We need a stiff link between a drone's arm and the springy cage round it. Up to 4 mm of inward movement the cage must be free to spring; beyond that the link should stop it before it reaches the rotor blades.

All distances run along the arm from the rotor axis. The arm, of sintered nylon (PA12) like the clip, has a slot of 2.3 x 10.3 mm that is closed 74.1 mm inside the axis and leaves the motor pod 20 mm outside it. Wires run close on both sides of that slot. At the cage, a clip has a slot 2.2 mm wide that ends at 66.6 mm, with a 2.2 mm cross screw at 61 mm.

The drone weighs up to 2.3 kg and hits walls at up to 2 m/s, sometimes right in line with the arm. Make it 400 a year.

A flat bar on edge is stiff against up-and-down loads and leaves the arm's width to the wires. It is laser-cut from 2 mm plate of 7075, three to four times as stiff as a glass laminate, then deburred and anodised so that it slides.

It runs from 70 mm inside the axis to 66.5 mm outside, 136.5 mm in all. The inner end stops 4.1 mm short of the slot's end. Inside the arm it is 10 mm high. From 24.2 mm outward it is 13 mm, and that shoulder stands 4.2 mm clear of the pod, so it doesn't use up the stroke. The inner corners are chamfered by 1.5 mm to enter the slot.

One 2.4 mm hole takes the clip's screw. The weak case is a hit in line with the arm: once the stroke is used up the stop is hard, and 2 m/s is likely to dent the slot's end or bend the bar. A bump test must settle it.

The part in CadQuery (millimetres):

```python
"""Spar, drawn lying flat: x runs out along the arm from the rotor axis, and y points up once the bar stands on edge."""

import cadquery as cq

CLEAR_2 = 2.4
PLAY = 0.2  # between sintered pieces and what they hold
POD_D = 40
SPAR_X, SPAR_T, SPAR_IN_H, SPAR_OUT_H, SPAR_SCREW_X = (-70, 66.5), 2, 10, 13, 61
SPAR_STROKE = 4  # in a bump the cage springs, and a spar slides so far into its arm before it stops, short of the blades

step = POD_D / 2 + PLAY + SPAR_STROKE
side = [(SPAR_X[0], SPAR_IN_H / 2), (step, SPAR_IN_H / 2), (step, SPAR_OUT_H / 2), (SPAR_X[1], SPAR_OUT_H / 2)]

spar = (
    cq.Workplane("XY")
    .polyline([(x, -y) for x, y in side] + side[::-1])
    .close()
    .extrude(SPAR_T)
    .edges("|Z and <X")
    .chamfer(1.5)
    .faces(">Z")
    .workplane(origin=(SPAR_SCREW_X, 0, 0))
    .hole(CLEAR_2)
)

result = spar
```
